- C-shaped body of a screw clamp at the end of a shaking arm, left side of the machine. Light weight is vital.
- Datum: clamp axis (horizontal, across the arm) and the arm's centre line; mm.
- Arm: flat end 52 behind the axis; one M8 low-head screw with a 15 washer on the centre line; two 4 mm dowels, 11 to each side and 7 below, stand out by 5.
- Load: a stack with 36 mm round bosses, 62 or 66.5 long over them, lowered in from above. Its rear edge passes 33.5 behind the axis. The open clamp must carry it.
- A sliding pad, 44 across, runs along the back, 34 behind the axis.
- Outboard, a turning nut sleeve: journal 29.94, flange 36 on a 1 mm washer that seats 42 from the centre line; a retaining washer runs at 53.
- Lock bush: M8 x 1, vertical, 47.5 outboard, seat 25 above the axis.
- Forces: 2,300 N clamping, 730 N reversing at 30 Hz.
- Spills, disinfectant. 800 a year.

A curved, ribbed body that must be light and is needed 800 times suits an investment casting in A356. Only bores, seats and the arm's face are milled, and hard anodising guards it against wear and disinfectant.

Clamping bends the fixed jaw most at its root: 2,300 N x 29 mm on a 44 x 12 section is 63 MPa, and shaking adds up to 20. That is much for cast aluminium, so both inside corners have R5 and the back is 18 thick, with its outer edges sloped off by 6. Toward its tip the jaw thins to 5, where little bending is left.

The jaw's seat is a cone from 37.5 to 35.4, 1.5 deep, which centres a boss. A lip 2.5 high round its lower half carries the stack while the clamp is open, once the pad is one turn in for the long stack, or four turns for the short one. With fewer turns a stack can slip off the lips and fall.

The outboard wall, 12 thick, has a 30 bore with a 1 mm recess for the thrust washer. A flared pad on top gives the lock bush its seat and strengthens the tapped hole's edge.

The part in build123d (millimetres):

```python
"""Left yoke."""

from functools import cache
from build123d import *

CLEAR = {3: 3.4, 4: 4.5, 5: 5.5, 6: 6.6, 8: 9}
JAW_D, THROAT, YOKE_BACK_T = 44, 34, 12
JAW_X1, JAW_TIP_T, BOSS_X0, BOSS_X1 = -38, 5, 41, 53
JAW_X0, ROOT_R = JAW_X1 - 12, 5  # the jaw's root is as thick as the boss, and both inside corners are well rounded, for a casting that lasts
YOKE_RIB_T = 6  # a rib with sloping flanks lies behind the whole back and both corners
YOKE_REAR = THROAT + YOKE_BACK_T + YOKE_RIB_T
SEAT_D, SEAT_FLOOR_D, SEAT_DEPTH, LIP_D, LIP_H = 37.5, 35.4, 1.5, 38.5, 2.5
YOKE_SCREW_SINK = 6.6
YOKE_SCREW_BORE = 15.5
DOWEL_D, DOWEL_L, YOKE_DOWELS = 4, 12, [(11, -7), (-11, -7)]
SLEEVE_D = 30
SLEEVE_FLANGE_D = 36
LOCK_X = 47.5
LOCK_SEAT_Z = 25
LOCK_PAD_D, LOCK_PAD_FOOT_D, LOCK_PAD_H = 14, 28, 9
LOCK_THREAD = 8
ON_FLOOR = (Align.CENTER, Align.CENTER, Align.MIN)
HANGING = (Align.CENTER, Align.CENTER, Align.MAX)


def turned(*points):
    """A body of revolution about z through corners (diameter, z), or (diameter, z, chamfer)."""
    with BuildPart() as body:
        with BuildSketch(Plane.XZ) as section:
            with BuildLine():
                Polyline(*[(p[0] / 2, p[1]) for p in points], close=True)
            make_face()
            for d, z, size in (p for p in points if len(p) == 3):
                chamfer(section.vertices().sort_by_distance((d / 2, z, 0))[0], size)
        revolve(axis=Axis.Z)
    return body.part


SLEEVE_SEAT_X = BOSS_X0 + 1
ALONG_CLAMP = Plane((0, 0, 0), x_dir=(0, 0, -1), z_dir=(1, 0, 0))  # x points down


def jaw_seat():
    """The centring seat for a stack's boss, sunk below z = 0."""
    return turned((0, 0), (SEAT_D, 0), (SEAT_FLOOR_D, -SEAT_DEPTH), (0, -SEAT_DEPTH))


def jaw_lip():
    """The coned lip round the lower half of a jaw, on z = 0; it carries a boss and leads it into the seat."""
    with BuildPart() as lip:
        add(turned((SEAT_D, 0), (JAW_D, 0), (JAW_D, LIP_H), (LIP_D, LIP_H)))
        split(bisect_by=Plane.YZ, keep=Keep.TOP)
    return lip.part


def lock_pad():
    """The lock's seat flares into the boss, and bridges its tapped hole."""
    with BuildPart() as pad:
        with Locations((LOCK_X, 0, LOCK_SEAT_Z)):
            Cone(LOCK_PAD_FOOT_D / 2, LOCK_PAD_D / 2, LOCK_PAD_H, align=HANGING)
        split(bisect_by=Plane.YZ.offset(BOSS_X0), keep=Keep.TOP)
        split(bisect_by=Plane.YZ.offset(BOSS_X1), keep=Keep.BOTTOM)
    return pad.part


def yoke_body():
    """The right yoke before any bore: the clamp's axis is x, the arm lies toward +y."""
    with BuildPart() as yoke:
        with BuildSketch(Plane.YZ.offset(JAW_X0)):
            Circle(JAW_D / 2)
            Rectangle(YOKE_REAR, JAW_D, align=(Align.MIN, Align.CENTER))
        extrude(amount=BOSS_X1 - JAW_X0)
        chamfer(yoke.faces().sort_by(Axis.Y)[-1].edges(), YOKE_RIB_T)
        with BuildSketch() as throat:
            with Locations((JAW_X1, THROAT)):
                Rectangle(BOSS_X0 - JAW_X1, 2 * THROAT, align=(Align.MIN, Align.MAX))
            fillet(throat.vertices().group_by(Axis.Y)[-1], ROOT_R)
            Polygon((JAW_X0, THROAT - ROOT_R), (JAW_X0, -JAW_D / 2), (JAW_X1 - JAW_TIP_T, -JAW_D / 2), align=None)  # the jaw thins from its root
        extrude(amount=JAW_D, both=True, mode=Mode.SUBTRACT)
        add(ALONG_CLAMP.offset(JAW_X1) * jaw_lip())
        add(ALONG_CLAMP.offset(JAW_X1) * jaw_seat(), mode=Mode.SUBTRACT)
        add(lock_pad())
    return yoke.part


@cache
def make_right_yoke():
    with BuildPart() as yoke:
        add(yoke_body())
        add(ALONG_CLAMP * turned((0, BOSS_X0 - 1), (SLEEVE_FLANGE_D + 1, BOSS_X0 - 1), (SLEEVE_FLANGE_D + 1, SLEEVE_SEAT_X), (SLEEVE_D, SLEEVE_SEAT_X), (SLEEVE_D, BOSS_X1), (0, BOSS_X1)), mode=Mode.SUBTRACT)
        with Locations((LOCK_X, 0, 0)):
            Cylinder(LOCK_THREAD / 2, LOCK_SEAT_Z, align=ON_FLOOR, mode=Mode.SUBTRACT)
        with Locations(Plane.XZ.offset(-THROAT)):
            CounterBoreHole(CLEAR[8] / 2, YOKE_SCREW_BORE / 2, YOKE_SCREW_SINK, YOKE_REAR - THROAT)
        with BuildSketch(Plane.XZ.offset(-YOKE_REAR)):
            with Locations(*YOKE_DOWELS):
                Circle(DOWEL_D / 2 + 0.01)
        extrude(amount=DOWEL_L / 2, mode=Mode.SUBTRACT)
    return yoke.part


with BuildPart() as yoke:
    add(mirror(make_right_yoke(), Plane.YZ, mode=Mode.PRIVATE))

result = yoke.part
```
